I need a tray for a GPS module of up to 10 g on the tail of a quadcopter. Modules are 18 mm square; 20 mm too, if it can be had. The lead leaves toward the nose.

The tray hinges between the two tips of a fork. With the hinge axis as datum, y forward and z up, the tips' inner faces are at x = ±8 and the outer ones at ±11. Their top is 3 mm above the axis, rises 15.5 degrees toward the nose, and ends 4 mm behind the axis, where a 45 degree bevel begins; the tips themselves end 4.9 mm behind it. An M2.5 bolt with 100 N in it pulls the tips together.

The user sets the tilt by hand, anywhere from level to 35 degrees tail down. It must hold at 80 m/s² and must not swing much further. The antenna looks up through the open side. 2,000 a year.

I print it in PETG, on its rim: stiff enough to be clamped, and transparent to the signal.

The lug under the tray is 16 mm wide, equal to the gap, so all the bolt's pull goes into friction. With a friction of 0.3, two faces that touch the tips at a mean radius of 2.4 mm hold 0.3 × 100 × 2 × 2.4 = 144 N mm. Module and tray ask for about 15.

Two heels beside the lug meet the tips' upper faces and end the tilt at 16 degrees tail up and 42 tail down.

The pocket is 21 mm square in a 24 mm tray, over a 1.4 mm floor. Four lips keep the module in. They are 17.6 mm apart, so an 18 mm module tilts in under them and is taped. A 20 mm one will not pass in this stiff material, and I leave that wish unmet.

The lead leaves by a window in the front wall. Its lower corners are cut off, which shortens the bridge when the tray is printed upside down.

CAD program (CadQuery, mm):

```python
"""GPS tray."""

import cadquery as cq

OUTSIDE_R = 1
PLATE_CHAMFER = 0.4
LEAD_IN = 0.3
FORK_GAP = 16
FORK_TIP_X = 11
PIVOT_CLEAR = 2.7
TRAY_W, TRAY_Y, TRAY_Z, TRAY_H, TRAY_R = 24, -7.7, 6.4, 8.5, 1.6
GPS_W, TRAY_FLOOR, TRAY_BLEND = 21, 1.4, 0.6  # an 18 x 18 GPS module tilts in under the lips; a 20 x 20 one does not pass in PETG
LIP_LAND, LIP_REACH, LIP_L = 0.5, 1.7, 11.6  # the lips slope underneath at 45 degrees
PLUG_WINDOW = [(4.8, 8.2), (7, 10.4), (7, 12.2)]  # its lower corners are cut off, which shortens the bridge over it
LUG_R = 3.8  # one bolt draws the fork's tips onto the lug, whose friction keeps the tilt
TRAY_HEEL, HEEL_W = [(-6.3, TRAY_Z), (-1.5, 4), (1, 4), (LUG_R, 5.7), (LUG_R, TRAY_Z)], 3.5  # ends the tilt on the fork's tips


def both(half):
    """A whole outline from its right half."""
    return [*half, *[(-x, y) for x, y in reversed(half)]]


def tray_level(z):
    """A level workplane at z, centred on the tray."""
    return cq.Workplane("XY", origin=(0, TRAY_Y, z))


def tray_pocket():
    return (
        tray_level(TRAY_Z + TRAY_FLOOR)
        .rect(GPS_W, GPS_W)
        .extrude(TRAY_H - TRAY_FLOOR)
        .edges("|Z")
        .fillet(OUTSIDE_R)
        .faces("<Z")
        .edges()
        .fillet(TRAY_BLEND)
    )


def tray_lip():
    bottom = tray_level(TRAY_Z + TRAY_H - LIP_LAND - LIP_REACH)
    slope = bottom.rect(GPS_W, GPS_W).extrude(LIP_REACH, taper=45)
    return bottom.polyline(both(lip)).close().extrude(LIP_LAND + LIP_REACH).cut(slope)


lug_half = FORK_GAP / 2
mouth = GPS_W / 2 - LIP_REACH
lip = [(LIP_L / 2, mouth), (LIP_L / 2 + LIP_REACH, GPS_W / 2), (LIP_L / 2 + LIP_REACH, GPS_W / 2 + LEAD_IN)]

part = (
    tray_level(TRAY_Z)
    .rect(TRAY_W, TRAY_W)
    .extrude(TRAY_H)
    .edges("|Z")
    .fillet(TRAY_R)
    .faces(">Z")
    .edges()
    .chamfer(PLATE_CHAMFER)
    .cut(tray_pocket())
)
for angle in (0, 90, 180, 270):
    part = part.union(tray_lip().rotate((0, TRAY_Y, 0), (0, TRAY_Y, 1), angle))

window = (
    cq.Workplane("XZ", origin=(0, TRAY_Y + TRAY_W / 2, 0))
    .polyline(both(PLUG_WINDOW))
    .close()
    .extrude(TRAY_W - GPS_W, both=True)
)
part = part.cut(window)

lug = (
    cq.Workplane("YZ")
    .moveTo(-LUG_R, 0)
    .lineTo(-LUG_R, TRAY_Z)
    .lineTo(LUG_R, TRAY_Z)
    .lineTo(LUG_R, 0)
    .threePointArc((0, -LUG_R), (-LUG_R, 0))
    .close()
    .extrude(lug_half, both=True)
    .edges("(<X or >X) and (not >Z)")
    .chamfer(LEAD_IN)
)
part = part.union(lug)

for side in (1, -1):
    heel = (
        cq.Workplane("YZ", origin=(side * FORK_TIP_X, 0, 0))
        .polyline(TRAY_HEEL)
        .close()
        .extrude(-side * HEEL_W)
    )
    part = part.union(heel)

pivot = cq.Workplane("YZ").circle(PIVOT_CLEAR / 2).extrude(lug_half, both=True)
result = part.cut(pivot)
```
